Please design the moving finger of a one-joint robot that works in culture medium at 37 °C. Datum: the pivot axis, finger hanging straight down.

It turns 85° each way on a 0.3 mm pin, in a fork 2.8 wide whose web is 1.6 above the axis. On each side a polyester ribbon, 1.0 × 0.0045, comes down from above, must wind at a radius of 0.55, and is fastened to the finger. A 0.4 mm rod, 2.1 long, lies over each ribbon 0.8 below the axis, its centre 0.42 from the mid-plane, and stops it peeling. The ribbons cannot be threaded through anything.

The joint gives 2.5 µN·m. The tip carries 20 mg of submerged weight and must travel at least 15 mm sideways within 75° each way. A blocked finger sees 5.5 µN·m; a clumsy touch while the hub is held in assembly, 0.2 N at the tip. Thirty a year, and nothing may leach into the medium.

Travel asks for at least 15 / (2 × sin 75°) = 7.8 mm of length. Torque caps it: 0.196 mN on 2.5 µN·m allows 12.7 mm before the finger's own weight. I take 9.8.

The hub is 2.5 long, which leaves 0.3 of end play. Its waist, 1.1 in diameter and 1.2 wide, guides the ribbon and keeps a 0.35 wall round the bore. The bore is drawn at 0.38 and drilled to 0.4 after printing.

Below the hub the root is solid, 2.1 deep and 0.4 thick between two open seats. Each ribbon is laid in from its own side and its rod placed on top. A round nose leads the ribbon onto the 0.6 × 1.1 blade.

The root is the weakest place: 0.2 N × 9.0 mm / 0.056 mm³ = 32 MPa. The blocked load gives only 0.1 MPa.

Resin printing suits such small open shapes. It is built blade upward, with supports on the hub's flanges only, and lacquered.

The part in build123d (millimetres):

```python
"""Finger. Hub and finger in one, hanging straight down.

Each ribbon is laid from its own side over the hub's waist, across an open seat in the root and over the nose onto the blade.
The root is solid: it has no slit that the print or its lacquer could close, and nothing is threaded through it."""

from build123d import *

DEPTH, RAIL = 4.2, 0.7  # of the whole fork, and of each of its two arms
GAP = DEPTH - 2 * RAIL
LEAD_IN = 0.05
FINGER_L, FINGER_T, TIP_R, HUB_D = 9.8, 0.6, 0.2, 1.2
FINGER_W, DRUM_D, DRUM_W = 1.1, 1.1, 1.2  # the finger's depth, and the hub's waist on which the ribbons wind
ROOT_W, FLARE_FROM, FLARE_TO = 2.1, 1.5, 3.2  # the finger widens in depth toward its hub
ROOT_T, NOSE_AT = 0.4, 1.2  # the root between the floors of its two open seats, and the blade's round nose
KEEPER_AT = 0.8
KEEPER_SEAT_R = 0.25  # a seat prints 0.1 small across, and still takes its rod
END_PLAY = 0.3
BORE, DRILL_STOCK = 0.4, 0.02  # the bore is drawn that much small, prints 0.1 smaller still, and is drilled to size
HUB_L = GAP - END_PLAY

with BuildPart() as finger:
    with BuildSketch(Plane.XZ) as side:
        Rectangle(FINGER_T, FINGER_L, align=(Align.CENTER, Align.MAX))
        fillet(side.vertices().group_by(Axis.Y)[0], TIP_R)
        with Locations((0, -KEEPER_AT)), GridLocations(ROOT_T + 2 * KEEPER_SEAT_R, 0, 2, 1):
            Circle(KEEPER_SEAT_R, mode=Mode.SUBTRACT)
    extrude(amount=ROOT_W / 2, both=True)
    with BuildSketch(Plane.YZ):
        Polygon((ROOT_W / 2, -FLARE_FROM), (FINGER_W / 2, -FLARE_TO), (FINGER_W / 2, -FINGER_L), (ROOT_W / 2, -FINGER_L), align=None)
        mirror(about=Plane.YZ)
    extrude(amount=FINGER_T, both=True, mode=Mode.SUBTRACT)
    with BuildSketch(Plane.XZ):
        Circle(HUB_D / 2)
    extrude(amount=HUB_L / 2, both=True)
    chamfer(finger.edges().filter_by(lambda edge: abs(edge.center().Y) > HUB_L / 2 - LEAD_IN), LEAD_IN)
    with BuildSketch(Plane.XZ):
        Rectangle(2 * HUB_D, 2 * NOSE_AT)
        Circle(DRUM_D / 2, mode=Mode.SUBTRACT)
        Rectangle(ROOT_T, NOSE_AT, align=(Align.CENTER, Align.MAX), mode=Mode.SUBTRACT)
        with Locations((0, -NOSE_AT)):
            Circle(FINGER_T / 2, mode=Mode.SUBTRACT)
    extrude(amount=DRUM_W / 2, both=True, mode=Mode.SUBTRACT)
    with Locations(Plane.XZ.offset(HUB_L / 2)):
        CounterSinkHole((BORE - DRILL_STOCK) / 2, BORE / 2 + LEAD_IN, HUB_L, 90)

result = finger.part
```
